One finger, pushing with up to 20 N, must free a plug-in relay from its socket; when shut, the same piece keeps the relay in and shows the light of an LED at its top. Measure from the pivot, a 3.6 mm post. The relay stands from 7.8 mm to the right, its top 15 mm up. An ejector's slot, 2.8 mm high, waits 9.3 mm right and 3.1 mm below and has to rise by 3 mm. It takes up only the front half of the width, for the relay's coil contacts stand behind it. The LED sits 2.45 mm right and 6.8 mm below. The housing ends the swing with an upright face 3.1 mm to the right and, at 20° open, with a face tilted 20° that passes 0.8 mm above the axis. It also offers a cam of 12.1 mm radius, from 61 to 74° above the horizontal, to hold both positions. Inside the housing 5.0 mm of width is free, above it 6.4 mm. The housing's top is an arc of 13.9 mm radius about the pivot, and on the left its roof lies 3.8 mm below the axis. Yearly need: 500,000.

Light has to pass through, so the lever is clear polycarbonate, moulded in polished halves that part in its middle. The column is solid and its flat heel stands over the LED. The light rises beside the pivot bore, crosses the gaps round the sprung finger and reaches the rib between the crown's two slots.

A round toe of 2.6 mm lifts the ejector by 9.3 sin 20° + 3.1 (1 - cos 20°) = 3.4 mm. The tab reaches 3.4 mm over the relay with 0.4 mm of play, and at 20° it has swung clear.

A curved finger 1.3 mm thick carries a tooth that rides 0.5 mm over the cam. The tooth's steep flank keeps the lever shut, and its flatter one keeps it open. The finger's root is rounded by 0.45 mm, since it bends at every use. The column is 4.4 mm wide and the crown 6.0 mm, so both clear their neighbours.

The part in CadQuery (millimetres):

```python
"""Lever. The column is solid: the LED's light rises from its flat heel, beside the pivot, to the crown's rib. The tab lies over the relay.
The origin is 21.8 mm to the right of the pivot's axis and 65.4 mm below it; the front faces -y."""

from math import acos, cos, degrees, radians, sin, tan
import cadquery as cq

DRAFT = 0.6
PLAY = 0.2


def polar(centre, radius, angle):
    return centre[0] + radius * cos(radians(angle)), centre[1] + radius * sin(radians(angle))


BAY_LEFT = -14
BAY = 65.4
BAY_TOP = BAY + 15.4
PIVOT, PIVOT_D, HUB_R = (-21.8, BAY), 3.6, 3.6
TOWER_R = 13.9
LEVER_W, CROWN_W, TAB_W, CROWN_GAP, CROWN_WEB = 4.4, 6, 4, 0.6, 1.5
# the crown is a horn, a ridge and a block that overlap
CROWN_HORN = [(-25.7, 79.1), (-26.6, 85.6, 0.8), (-24.6, 85.6, 0.4), (-22, 79.1)]
CROWN_RIDGE = [(-25.15, 84.7), (-22.3, 84.4, 0.5), (-21.1, 82.8), (-25.15, 82.8)]
CROWN_BLOCK = [(-25, 79.1), (-25, 84), (-15.2, 84), (-15.2, 79.1)]
MARKER_SLOT = [(-22.7, 85), (-21.6, 83.4, 0.5), (-22, 82.3, 0.3), (-22.9, 82.3, 0.3), (-23.3, 83.3, 0.3),
               (-24.9, 83.3, 0.5), (-24.9, 81, 0.3), (-19.9, 81, 0.5), (-19.9, 85)]
MARKER_GROOVE = [(-18.7, 85), (-18.7, 81.8, 1), (-16.4, 81.8, 1), (-16, 85)]
TAB = [(-15.8, 84), (-12.3, 83.6, 0.7), (-14.3, 86.8, 0.5), (-14, 87.8, 0.4), (-12.7, 87.8, 0.6), (-11, 85, 2),
       (-10.5, 81.8, 0.7), (BAY_LEFT, BAY_TOP), (-15.8, BAY_TOP)]
TOE, TOE_D = (-12.5, 62.3), 2.6
SPUR, SPUR_ROOT = (-14.6, 66.2), -18.75  # the spur's top stops the open lever, the face above its root the shut one
FINGER_R, FINGER_T, DETENT_ANGLE = 12.9, 1.3, 58  # a sprung finger with a tooth
FINGER_ROOT, ROOT_R = -22, 0.45  # finger and crown blend into the column
TOOTH_R = 11.6
TOOTH = [polar(PIVOT, FINGER_R, 56), polar(PIVOT, 12.2, 53), polar(PIVOT, TOOTH_R, DETENT_ANGLE),
         (*polar(PIVOT, TOOTH_R, 59.5), 0.15), polar(PIVOT, FINGER_R, 64.5)]


def profile(points):
    """A closed outline; a point's third number is its corner radius."""
    outline = cq.Wire.makePolygon([cq.Vector(p[0], p[1], 0) for p in points], close=True)
    sketch = cq.Sketch().face(outline)
    for x, z, radius in (p for p in points if len(p) == 3):
        sketch = sketch.vertices(cq.selectors.NearestToPointSelector((x, z, 0))).fillet(radius).reset()
    return sketch


def drafted(points, depth, start=0):
    """A side view extruded from y = start towards -y, narrowing as it goes."""
    return cq.Workplane("XZ", origin=(0, start, 0)).placeSketch(profile(points)).extrude(depth, taper=DRAFT)


def root_angle(radius):
    """The angle about the pivot of a root fillet's centre."""
    return degrees(acos((FINGER_ROOT + ROOT_R - PIVOT[0]) / radius))


def finger_outline(depth):
    """The finger at y = -depth, with the fillets at its root and under the crown."""
    inset = depth * tan(radians(DRAFT))
    root, blend = FINGER_ROOT - inset, ROOT_R + inset
    inner, outer = FINGER_R - FINGER_T / 2 + inset, FINGER_R + FINGER_T / 2 - inset
    under = TOWER_R + CROWN_GAP + inset
    a_inner, a_outer, a_under = root_angle(inner - blend), root_angle(outer + blend), root_angle(under - blend)
    below = polar(PIVOT, inner - blend, a_inner)
    above = polar(PIVOT, outer + blend, a_outer)
    top = polar(PIVOT, under - blend, a_under)
    tip = polar(PIVOT, FINGER_R, DETENT_ANGLE)
    crown_end = polar(PIVOT, under, 85)
    return (
        cq.Workplane("XZ", origin=(0, -depth, 0))
        .moveTo(FINGER_ROOT - 1, 76.5)
        .lineTo(root, 76.5)
        .lineTo(root, below[1])
        .threePointArc(polar(below, blend, (180 + a_inner) / 2), polar(PIVOT, inner, a_inner))
        .threePointArc(polar(PIVOT, inner, (a_inner + DETENT_ANGLE) / 2), polar(PIVOT, inner, DETENT_ANGLE))
        .threePointArc(polar(tip, FINGER_T / 2 - inset, DETENT_ANGLE - 90), polar(PIVOT, outer, DETENT_ANGLE))
        .threePointArc(polar(PIVOT, outer, (a_outer + DETENT_ANGLE) / 2), polar(PIVOT, outer, a_outer))
        .threePointArc(polar(above, blend, 180 + a_outer / 2), (root, above[1]))
        .lineTo(root, top[1])
        .threePointArc(polar(top, blend, (180 + a_under) / 2), polar(PIVOT, under, a_under))
        .threePointArc(polar(PIVOT, under, (a_under + 85) / 2), crown_end)
        .lineTo(crown_end[0], 80.2)
        .lineTo(FINGER_ROOT - 1, 80.2)
        .close()
        .val()
    )


left, heel = PIVOT[0] - HUB_R, PIVOT[1] - HUB_R
column = [(left, heel, HUB_R), (-15.5, heel), (SPUR[0], 64, 3), (*SPUR, 0.4), (SPUR_ROOT, SPUR[1], 0.5),
          (SPUR_ROOT, 74.8, 0.2), (FINGER_ROOT, 74.8, 0.8), (FINGER_ROOT, 80.4), (left, 80.4)]  # its round heel stays above the roof
arm = [(-18, heel), (-12.7, heel), (-12.7, 63.5727), (-13.6, 63.45, 1.2), (-15.2, 65.5), (-18, 65.5)]
finger = cq.Workplane(obj=cq.Solid.makeLoft([finger_outline(0), finger_outline(LEVER_W / 2)], True))

# the crown clears the tower
tower = cq.Workplane("XZ").moveTo(*PIVOT).circle(TOWER_R + CROWN_GAP).extrude(CROWN_W / 2, taper=-DRAFT)
crown = (
    drafted(CROWN_BLOCK, CROWN_W / 2)
    .union(drafted(CROWN_HORN, CROWN_W / 2))
    .union(drafted(CROWN_RIDGE, CROWN_W / 2))
    .cut(tower)
)

# the toe's underside runs tangent into its round end
toe_angle = -110.256
toe_start = polar(TOE, TOE_D / 2, toe_angle)
toe = (
    cq.Workplane("XZ")
    .moveTo(*polar(toe_start, 3, toe_angle - 90))
    .lineTo(*toe_start)
    .threePointArc(polar(TOE, TOE_D / 2, 0), polar(TOE, TOE_D / 2, 110))
    .close()
    .extrude(LEVER_W / 2, taper=DRAFT)
)

lever = (
    drafted(column, LEVER_W / 2)
    .union(finger)
    .union(drafted(TOOTH, LEVER_W / 2))
    .union(crown)
    .union(drafted(TAB, TAB_W / 2))
    .mirror("XZ", union=True)
)
lever = lever.union(drafted(arm, LEVER_W / 2).union(toe))

marker_depth = CROWN_W - CROWN_WEB
lever = lever.cut(drafted(MARKER_SLOT, marker_depth, CROWN_W / 2).mirror("XZ"))
lever = lever.cut(drafted(MARKER_GROOVE, marker_depth, CROWN_W / 2))
lever = lever.cut(cq.Workplane("XZ").moveTo(*PIVOT).circle((PIVOT_D + PLAY) / 2).extrude(CROWN_W, both=True))

result = lever
```
